- Guides a gear-shift fork along a fixed steel rail inside a robot's gearbox.
- Rail: 10 mm diameter, 57 mm long between two plates.
- Fork: a 5 mm plate square to the rail, with a 14.4 mm hole round it and two 4.5 mm holes, 12 mm to each side of the rail's axis, for M4 screws.
- At one end of its travel the fork's outer face is 14 mm from the outer plate. From there it moves 6 mm inward.
- An air cylinder pushes the fork with up to 116 N. The line of that push and the gear collar that resists it are 108 mm apart, and the rail lies between them.
- Gears leave a radius of 24 mm free round the rail.
- Light grease, some dust; short strokes, many times a match.
- Four a year.

The push and the resistance are 108 mm apart, so the fork wants to tip on its rail. If the collar took the full force, the tipping moment would be 116 x 0.108 = 12.5 N m. Length is the cure: over 49 mm it becomes 256 N at each end of the bore, while a 20 mm bush would see 626 N.

The plates are 57 mm apart and the stroke is 6 mm, so 49 mm leaves 1 mm free at each end.

It is turned from phosphor bronze, which runs well on steel with little grease. The bore is reamed to 10.03 mm. A flange 32 mm across and 13 mm thick fills most of the 14 mm outside the fork, and its two M4 threads take the fork's screws. The rest is a 14 mm sleeve that passes through the fork's hole and centres it.

The model, in FreeCAD:

```python
"""Fork guide. z runs inward along the rail from the flange's outer end; the fork's outer face lies at z = 13."""

import math
import FreeCAD as App
import Part
from FreeCAD import Vector

LEAD_IN = 0.4  # chamfer on the free end of the sleeve
SHIFT_RAIL_D = 10
GUIDE_STEPS, GUIDE_BORE, GUIDE_SCREWS = [(32, 13), (14, 36)], SHIFT_RAIL_D + 0.03, (-12, 12)


def disc(d, z0, z1, at=(0, 0)):
    return Part.makeCylinder(d / 2, z1 - z0, Vector(*at, z0))


def lathed(points):
    """A solid of revolution about z from its corners (r, z)."""
    corners = [Vector(r, 0, z) for r, z in points]
    profile = Part.Face(Part.makePolygon(corners + corners[:1]))
    return profile.revolve(Vector(0, 0, 0), Vector(0, 0, 1), 360)


def pin(d, z0, z1):
    """A journal that leads in at z1."""
    return lathed([(0, z0), (d / 2, z0), (d / 2, z1 - math.copysign(LEAD_IN, z1 - z0)), (d / 2 - LEAD_IN, z1), (0, z1)])


def stepped(steps, bore):
    """A turned bush from its body and its journal (d, length), with a bore right through."""
    (d, body), (journal, journal_long) = steps
    piece = disc(d, 0, body).fuse(pin(journal, body, body + journal_long))
    return piece.cut(disc(bore, -1, body + journal_long + 1)).removeSplitter()


cuts = [disc(4, 0, GUIDE_STEPS[0][1], (x, 0)) for x in GUIDE_SCREWS]

result = stepped(GUIDE_STEPS, GUIDE_BORE).cut(cuts).removeSplitter()
Part.show(result)
```
